An end wall for a wooden chest, on the left as seen from the front. It joins front to back and anchors the lid's support and stop. Positions: y from the middle of its length, positive to the back; height from the top of the base.

- Front and back walls have their inner faces at y ±232.5. Each has four 8 mm dowel bores at heights 48, 176, 304 and 432, taking 13 mm of a 35 mm dowel.
- Base screws, 4 mm, rise 24 mm into the lower edge at y 0 and ±160.
- The lid rests on the rim at height 480, with a 113 kg sitter at times.
- A gas stay's round plate sits on the inner face at y 107, height 230.5. It has three holes on a 32 mm circle, one straight below the centre, for 4 x 18 mm screws. The stay pushes with up to 94 N.
- A lid strap is held by one 4 x 18 mm screw at y −63, height 430.5. It pulls with 230 N, nearly along the wall.
- The outer face is on show.

The stay and the strap are both screwed to the inner face, and no screw may break through to the face on show. At 20 mm thick, edge-glued pine takes 16 mm pilots and keeps 4 mm of wood outside. There are four: three for the stay plate and one for the strap. The strap pulls almost along the face, so its screw works mainly in shear.

The wall is 465 mm long, to fit between front and back, and 480 mm high. Its grain runs level, so its length hardly changes with humidity, and it swells in height with front and back walls of the same grain.

The dowels have 22 mm left for this wall, so the bores in its ends are 23 mm deep, with 1 mm for glue. Pilots 26 mm deep take the base screws. The router cuts the outline and face pilots; end and edge holes are drilled in a jig. The rim is eased by 2 mm on both sides.

The model, in CadQuery:

```python
"""Left wall, about its middle: x runs along its length to the back, z = 0 is 240 mm above the base, and the inner face is at y = -10."""

import math

import cadquery as cq

PANEL = 20
BOX_D = 505
WALL_H = 480
END_L = BOX_D - 2 * PANEL
EASE_R = 2
FOOT_H = 30
PAD_T = 2
DOWEL_D, DOWEL_L, DOWEL_IN_FACE, DOWEL_PITCH, DOWELS = 8, 35, 13, 128, 4
END_BORE = DOWEL_L - DOWEL_IN_FACE + 1
PILOT_D, FACE_PILOT, EDGE_PILOT = 2.6, 16, 26
BASE_PITCH = 160
END_SCREWS = 3
KNUCKLE_R = 4
PIN_OFF = KNUCKLE_R + 0.5  # the lid's hinge pins lie this far behind the back wall and below the lid
PLATE_HOLES = 3
PLATE_CIRCLE = 32
PLATE_AHEAD = 150
PLATE_BELOW = 245
WALL_TIE_AHEAD = 320
WALL_TIE_BELOW = 45
BASE_Z = PAD_T + FOOT_H
WALL_Z = BASE_Z + PANEL + WALL_H / 2
LID_Z = WALL_Z + WALL_H / 2  # the lid lies on the front and end walls
PIN_Y, PIN_Z = BOX_D / 2 + PIN_OFF, LID_Z - PIN_OFF
SIDES = (-1, 1)


def row(count, pitch, middle=0):
    return [middle + (i - (count - 1) / 2) * pitch for i in range(count)]


DOWEL_ZS = row(DOWELS, DOWEL_PITCH)
END_SCREW_YS = row(END_SCREWS, BASE_PITCH)
PLATE_PATTERN = [math.radians(-90 + i * 360 / PLATE_HOLES) for i in range(PLATE_HOLES)]
PLATE_SCREWS = [
    (
        PIN_Y - PLATE_AHEAD + PLATE_CIRCLE / 2 * math.cos(a),
        PIN_Z - PLATE_BELOW - WALL_Z + PLATE_CIRCLE / 2 * math.sin(a),
    )
    for a in PLATE_PATTERN
]
WALL_STRAP_SCREW = (PIN_Y - WALL_TIE_AHEAD, PIN_Z - WALL_TIE_BELOW - WALL_Z)
END_PILOTS = [*PLATE_SCREWS, WALL_STRAP_SCREW]
inside = -1

wall = cq.Workplane("XY").box(END_L, PANEL, WALL_H).faces(">Z").edges("|X").fillet(EASE_R)

for s in SIDES:
    dowel_bores = (
        cq.Workplane("YZ", origin=(s * END_L / 2, 0, 0))
        .pushPoints([(0, z) for z in DOWEL_ZS])
        .circle(DOWEL_D / 2)
        .extrude(-s * END_BORE)
    )
    wall = wall.cut(dowel_bores)

edge_pilots = (
    cq.Workplane("XY", origin=(0, 0, -WALL_H / 2))
    .pushPoints([(x, 0) for x in END_SCREW_YS])
    .circle(PILOT_D / 2)
    .extrude(EDGE_PILOT)
)
face_pilots = (
    cq.Workplane("XZ", origin=(0, inside * PANEL / 2, 0))
    .pushPoints(END_PILOTS)
    .circle(PILOT_D / 2)
    .extrude(inside * FACE_PILOT)
)

result = wall.cut(edge_pilots).cut(face_pilots)
```
